One of two upright plates that hang a toy robot's body from its axle. This one also locates the motor against its gear.

Datum is the axle's centre; x to the rear, y up.
- Axle: 2 mm steel, turns dry in the plate, up to 900 rpm. A 5 mm gear boss rubs on the outer face around it.
- Motor: front boss 6.1 mm across, 1.6 mm long, at (1.79, -15.95), to be held without fasteners. The gears run at centres from 15.95 to 16.35 mm.
- Motor shelf: tab 10 mm wide, 2.5 thick, centred on x = -1, top at y = -23.5. A thick sheet (2.75) must not lift it.
- Head: springy tab 10.1 mm high, centred on y = -9.75, from x = -14.5 to -12.
- Floor: top at y = -26, 2.5 thick, with a slot 17 x 2.75 mm centred on x = -1. The plate must grip in it without glue.

Load: up to 26 N down on the axle. 20,000 a year, lowest cost.

Both holes that set the gear centres belong in one cut, so I laser the plate from 2.5 mm plywood. The axle hole is 2.2 mm. With its 0.1 mm of play either way, centres of 16.05 become 15.95 to 16.15 mm, inside the gears' range. The motor hole is 6.05 mm, 0.05 tight on the boss.

The plate is 35 x 30 mm, and 2.9 mm of wood stays above the axle hole. The bearing pressure is at most 26 / (2 x 2.5) = 5.2 MPa.

The foot is 17.1 mm wide for the 17 mm slot. Two 0.3 mm slits run through it and turn outward in the plate, which frees each edge as a spring finger. A laser cuts slits that fine without tooling.

The shelf's slot is 10.25 x 2.75 mm with its play below the tab, so a thick sheet grows downward. The head's slot is 10 mm high, for its springy tab to grip.

The model, in CadQuery:

```python
"""Gear side plate."""

import math
import cadquery as cq

PLY = 2.5
SLOT_PLAY = 0.25  # for the scatter of the sheet and of the cut
TAB = 10  # slots for the head and the motor bed
FOOT_TAB = 17  # slots for the side plates
TAB_GRIP = 0.1  # a slit tab is so much wider than its slot, against rattle; the plates lock each other by their shape
TAB_LEAD = 0.5  # lead-in on a tab's corners
FINGER = 2  # each edge of a slit tab is a spring finger
SLIT = 0.3
SLIT_DEPTH = 2.5  # into the plate, where the slit turns outward
SLIT_TURN = 2.3
CORNER_R = 2
AXLE_HOLE = 2.2  # runs dry in the side plates
MODULE = 0.5
GEAR_TEETH = 55
PINION_TEETH = 9
CENTRES = MODULE * (GEAR_TEETH + PINION_TEETH) / 2 + 0.05  # of the holes; the body hangs 0.1 lower on the axle, at a contact ratio of 1.3
BODY_DEPTH = 35
BODY_Y = -1  # middle of the plates
SIDE_H = 30
FLOOR_Z = -26  # top face
HEAD_Y = -12  # rear face
BED_TOP = FLOOR_Z + PLY
SIDE_TOP = FLOOR_Z + SIDE_H
HEAD_TAB_Z = (BED_TOP + SIDE_TOP) / 2
MOTOR_FLATS = 15.1
FRONT_BOSS_D = 6.1
BOSS_GRIP = 0.05  # the front boss is pushed into a hole so much smaller
MOTOR_Z = BED_TOP + MOTOR_FLATS / 2  # the can lies on the bed with its flat
MOTOR_ANGLE = math.degrees(math.acos(-MOTOR_Z / CENTRES))  # behind the axle, against the weight of the head
MOTOR_AT = (CENTRES * math.sin(math.radians(MOTOR_ANGLE)), MOTOR_Z)


def foot_tab(width):
    """A tab one sheet long that stands out along -y."""
    x = width / 2
    return (
        cq.Workplane("XY")
        .polyline([
            (-x, 0),
            (-x, TAB_LEAD - PLY),
            (TAB_LEAD - x, -PLY),
            (x - TAB_LEAD, -PLY),
            (x, TAB_LEAD - PLY),
            (x, 0),
        ])
        .close()
        .extrude(PLY)
    )


def tab_slits(width):
    """Two cuts that run through such a tab and turn outward in the plate: they free its spring fingers."""
    x = width / 2 - FINGER - SLIT / 2
    return (
        cq.Workplane("XY")
        .polyline([
            (x, -PLY),
            (x + SLIT, -PLY),
            (x + SLIT, SLIT_DEPTH - SLIT),
            (x + SLIT_TURN, SLIT_DEPTH - SLIT),
            (x + SLIT_TURN, SLIT_DEPTH),
            (x, SLIT_DEPTH),
        ])
        .close()
        .extrude(PLY)
        .mirror("YZ", union=True)
    )


def side_plate():
    """What both side plates share. The origin is the axle; x runs to the rear, y up."""
    foot = (BODY_Y, FLOOR_Z, 0)
    return (
        cq.Workplane("XY")
        .moveTo(BODY_Y, FLOOR_Z + SIDE_H / 2)
        .rect(BODY_DEPTH, SIDE_H)
        .extrude(PLY)
        .edges("|Z and >Y")
        .fillet(CORNER_R)
        .union(foot_tab(FOOT_TAB + TAB_GRIP).translate(foot))
        .cut(tab_slits(FOOT_TAB).translate(foot))
        # motor bed: the play lies under its tab, so that a thick sheet can't lift motor and head
        .moveTo(BODY_Y, BED_TOP - (PLY + SLOT_PLAY) / 2)
        .rect(TAB + SLOT_PLAY, PLY + SLOT_PLAY)
        .cutThruAll()
        # head
        .moveTo(HEAD_Y - PLY / 2, HEAD_TAB_Z)
        .rect(PLY + SLOT_PLAY, TAB)
        .cutThruAll()
        .moveTo(0, 0)
        .circle(AXLE_HOLE / 2)
        .cutThruAll()
    )


plate = (
    side_plate()
    .moveTo(*MOTOR_AT)
    .circle((FRONT_BOSS_D - BOSS_GRIP) / 2)  # grips the motor's front boss; cut with the axle's hole, it sets the gears' centres
    .cutThruAll()
)

result = plate
```
